A pipette's handle ends in a hollow hook that needs a removable lid, 4,000 a year. Heights are from the top of the screw boss in the shell, which takes a 1.7 x 6 mm screw 15.5 mm in front of the plunger's axis.

- The shell's edge is a dome: half-axes 20.2 mm upward and 31.4 mm across, centred 20 mm below the datum and 8.5 mm in front of the axis, tilted 17°.
- The shell's bore is a slot of 10.6 mm radius, its arcs centred on the axis and 6.5 mm behind it.
- A 19 mm lock ring passes through on the axis. Its lug is 2.4 mm wide at the lid, reaches 11.6 mm from the axis and tops out at -0.7 mm. The lid must limit its swing to 60°, centred on the front, and keep the ring from lifting. Torque: 26 N mm.
- An ejector stem, 12.8 mm wide, slides behind the ring. Its back is an arc of 10 mm radius, centred 6.5 mm behind the axis.

Steam at 121 °C; ethanol wipes.

The lid closes the hook and is also the lock ring's stop, so it must sit accurately and still come off for service. Two side tongues fit the shell's bore with 0.05 mm of play, and one screw holds the front.

It is a 1.6 mm PP skin that follows the shell's dome, injection moulded with the parting just under its top face. A boss carries the screw's clamp straight down to the shell's boss, and the head is sunk in a counterbore.

Round the ring's hole, a thicker rim holds a notch for the lug. The notch's end walls stop the swing at 60°. Its roof stands 0.2 mm above the lug, so the ring can turn but not rise. At 26 N mm the lug presses with under 3 N.

Ring and stem have 0.35 and 0.45 mm of clearance, so neither rubs if the skin moves a little in steam.

The part in CadQuery (millimetres):

```python
"""Top cover. X runs up the plunger's axis, with the brief's datum at X = 208 (COVER_SEAT); +Z is the front."""

import math
import cadquery as cq

LOCK_ANGLE = 60
CLEARANCE_D = 1.9
SHELL_X = 111
HANDLE = [(SHELL_X, -18.3, SHELL_X, 11.5, 11.7), (124, -18.7, 124, 11.9, 12.1), (137, -18.9, 137, 12, 12.3), (150, -19, 150, 12, 12.4),
          (163, -19, 163, 12, 12.4), (177, -18.9, 175, 12, 12.4), (191, -18.6, 186.5, 12.2, 12.4), (205, -18, 196.5, 13.7, 12.4),
          (218, -13, 202.5, 18.3, 12.6), (226, 0, 205, 24.5, 12.8), (229, 15, 204.3, 30, 12.8), (227, 30, 201.5, 35, 12.5),
          (221, 43, 198.5, 39.5, 12), (213, 55, 197, 45, 11.5)]
CROWN_AT, CROWN_R, CROWN_H, CROWN_TILT = (188, 0, 8.5), 33, 21.8, 17
COVER_T, COVER_SCREW_X, COVER_SCREW_Z, COVER_SEAT = 1.6, 209.4, 15.5, 208  # a screwed cover closes the hollow hook
BORE_R, BORE_BACK = 9.7, -6.5
HOOK_POCKET = [(191, 0, 8.5), (198, 3.3, 8.7), (203.5, 8, 8.8), (207, 13, 8.9), (211, 17, 9), (225, 18, 9.2)]  # x, centre z, radius
SEAM_X = 186.5
FRAME_TOP = 177.3
FLANGE_T = 1.2
RING_X = FRAME_TOP + FLANGE_T
RING_R = 9.5
TAB_TOP = 215
RING_LUG_W, RING_LUG_TOP = 2.4, 207.3


def across(x):
    """The plane square to the pipette's axis at x; its own x and y are Y and Z."""
    return cq.Workplane("YZ", origin=(x, 0, 0))


def oval(*sections):
    """A ruled body through slot shapes (x, back centre z, front centre z, radius)."""
    wires = [across(x).center(0, (back + front) / 2).slot2D(front - back + 2 * radius, 2 * radius, 90).val()
             for x, back, front, radius in sections]
    return cq.Workplane(obj=cq.Solid.makeLoft(wires, True))


def handle_body():
    """The grip and its hook: full oval sections that fan out round the finger."""
    turns = [(-math.cos(math.pi * k / 16), round(math.sin(math.pi * k / 16), 9)) for k in range(17)]
    grid = []
    for xb, zb, xf, zf, half in HANDLE:
        row = []
        for c, s in turns:
            size = (abs(c) ** 2.5 + s ** 2.5) ** 0.4
            row.append(cq.Vector((xb + xf) / 2 + (xf - xb) * c / 2 / size,
                                 half * s / size,
                                 (zb + zf) / 2 + (zf - zb) * c / 2 / size))
        grid.append(row)
    side = cq.Face.makeSplineApprox(grid, tol=0.001)
    sides = [side, side.mirror("XZ")]
    ends = cq.Wire.combine([edge for face in sides for edge in face.Edges() if abs(edge.positionAt(0.5).y) > 1], 1e-6)
    shell = cq.Shell.makeShell(sides + [cq.Face.makeFromWires(end) for end in ends])
    return cq.Workplane(obj=cq.Solid.makeSolid(shell).fix())


def crown(inset=0):
    """All that lies under the handle's domed top."""
    dome = (
        cq.Workplane("XY")
        .ellipseArc(CROWN_H - inset, CROWN_R - inset, 180, 360, startAtCurrent=False)
        .close()
        .revolve(360, (0, 0, 0), (1, 0, 0))
        .rotate((0, 0, 0), (1, 0, 0), 170)
        .rotate((0, 0, 0), (0, 1, 0), CROWN_TILT)
        .translate(CROWN_AT)
    )
    return dome.union(cq.Workplane("XY").box(100, 40, 50).translate((SEAM_X - 1 - 50, 0, 0)))


def stem_plan(grow=0):
    """The ejector button's stem, which slides in the back of the bore."""
    return (
        cq.Sketch()
        .push([(0, BORE_BACK)])
        .circle(10.1 + grow)
        .reset()
        .push([(0, -10.1 + grow - 5)])
        .rect(13 + 2 * grow, 10, mode="i")
        .reset()
    )


def sector(radius, half_angle, apex=0):
    """A wedge about +Z, for a sketch across the axis."""
    side = 20 * math.tan(math.radians(half_angle))
    return (
        cq.Sketch()
        .polygon([(0, apex), (side, apex + 20), (-side, apex + 20), (0, apex)])
        .circle(radius, mode="i")
    )


# two tongues locate it in the shell
tongues = (
    oval(*((x, BORE_BACK, 0, BORE_R + 0.009 * (x - SHELL_X) - 0.05) for x in (SHELL_X - 1, HOOK_POCKET[-1][0])))
    .cut(oval((195, BORE_BACK, 0, BORE_R - 0.3), (HOOK_POCKET[-1][0], BORE_BACK, 0, BORE_R - 0.6)))
    .intersect(
        cq.Workplane("XZ")
        .polyline([(196.5, -10), (210, -10.3), (210, -5.2), (196.5, -5.5)])
        .close()
        .extrude(30, both=True)
    )
)

# the rim for the lock ring's lug
rim = across(TAB_TOP).placeSketch(sector(RING_R + 1.9, 50)).extrude(RING_LUG_TOP - 1.8 - TAB_TOP)

boss = (
    cq.Workplane("XY", origin=(0, 0, COVER_SCREW_Z))
    .polyline([(COVER_SEAT, 0), (COVER_SEAT, 2.9), (TAB_TOP, 3.1), (TAB_TOP, 0)])
    .close()
    .revolve(360, (0, 0, 0), (1, 0, 0))
)

fittings = tongues.union(rim).union(boss).intersect(crown(COVER_T / 2))

# this notch holds the lug down and ends its swing
notch = (
    across(RING_LUG_TOP + 0.2)
    .placeSketch(sector(RING_R + 2.6, LOCK_ANGLE / 2, -RING_LUG_W / 2 / math.sin(math.radians(LOCK_ANGLE / 2))))
    .extrude(-3)
)

cover = (
    handle_body()
    .intersect(crown())
    .cut(crown(COVER_T))
    .union(fittings)
    .cut(notch)
    .cut(across(RING_X).circle(RING_R + 0.35).extrude(40).union(across(RING_X).center(0, -9).rect(8, 4).extrude(40)))
    .cut(across(RING_X).placeSketch(stem_plan(0.35)).extrude(40))
    .copyWorkplane(cq.Workplane("YZ", origin=(COVER_SCREW_X + 3, 0, COVER_SCREW_Z)))
    .cboreHole(CLEARANCE_D, 3.5, 3, 6)
)

result = cover
```
